The top edge of an instrument's plastic front panel needs tying to the steel cover behind it, or it gives when someone presses the keys. This part's share of a key press is about 2.2 N, towards the rear.

In mm, x from the centreline, y back from the front face, z from the bench: the panel's back is at y 12 and has M3 threads at x ±67, z 170. The cover's underside is at z 180.8. An M3 screw comes down through it at (0, 52) and needs a thread below that liquid can't pass. A circuit board stands upright between the two, x ±69, y 19 to 20.6, its top edge at z 177.5; it is fitted after this part. Dry indoor air. 250 a year.

Only 3.3 mm is free between the board's top edge and the cover, so the part has to be thin where it crosses. Galvanised sheet of 1.52 mm, lying against the cover, leaves 1.8 mm over the board.

It is laser-cut, and both ears are folded down in one stroke, since they share a bend line. Each ear is 12 wide, reaches down to z 164 and lies flat on the panel's back, with a 3.4 hole for its screw. They stay in front of the board, so the board can still go in afterwards.

From 146 mm across the ears the plate narrows to 24 mm at y 60, just past the cover's screw. The slanted sides lead the push from both ears straight to that one point.

The hole there is 4.2, for a blind self-clinching nut: it gives a proper thread in thin sheet, and its closed end stops liquid following the screw.

The model, in CadQuery:

```python
"""Bezel bracket. Reaches over the circuit board, from two ears on the bezel (the front panel) to the cover's screw."""

import cadquery as cq


def grid(xs, ys):
    return [(x, y) for y in ys for x in xs]


def both(half, middle=0):
    return (middle - half, middle + half)


M3_CLEAR = 3.4
CLINCH_HOLE = 4.2
TOP = 182
COVER_T = 1.21
BEZEL_T = 12
BRACKET_SCREWS, BRACKET_EAR, BRACKET_YS = grid(both(67), [170]), 12, (26, 60)  # tie the bezel's top to the cover
DECK_SCREWS = grid([0], (52, 191, 293))
SHEET = 1.52
BEND = 1.6
REAR_TAB = 24
CEILING = TOP - COVER_T


def bracket_top():
    half = [(BRACKET_SCREWS[1][0] + BRACKET_EAR / 2, y) for y in (BEZEL_T + BEND + 2 * SHEET, BRACKET_YS[0])] + [(REAR_TAB / 2, BRACKET_YS[1])]
    return (
        cq.Workplane("XY", origin=(0, 0, CEILING))
        .polyline(half + [(-x, y) for x, y in reversed(half)])
        .close()
        .pushPoints(DECK_SCREWS[:1])
        .circle(CLINCH_HOLE / 2)
        .extrude(-SHEET)
    )


def bracket_ear(x, z):
    """An ear down the bezel, bent back into the top."""
    bottom, bend_z = z - BRACKET_EAR / 2, CEILING - SHEET - BEND
    bend_y = BEZEL_T + SHEET + BEND
    return (
        cq.Workplane("YZ", origin=(x, 0, 0))
        .moveTo(BEZEL_T, bottom)
        .lineTo(BEZEL_T, bend_z)
        .tangentArcPoint((bend_y, CEILING), relative=False)
        .lineTo(BRACKET_YS[0], CEILING)
        .lineTo(BRACKET_YS[0], CEILING - SHEET)
        .lineTo(bend_y, CEILING - SHEET)
        .tangentArcPoint((BEZEL_T + SHEET, bend_z), relative=False)
        .lineTo(BEZEL_T + SHEET, bottom)
        .close()
        .extrude(BRACKET_EAR / 2, both=True)
    )


bracket = bracket_top()
for x, z in BRACKET_SCREWS:
    bracket = bracket.union(bracket_ear(x, z))

screw_holes = (
    cq.Workplane("XZ", origin=(0, BEZEL_T, 0))
    .pushPoints(BRACKET_SCREWS)
    .circle(M3_CLEAR / 2)
    .extrude(-SHEET)
)
result = bracket.cut(screw_holes)
```
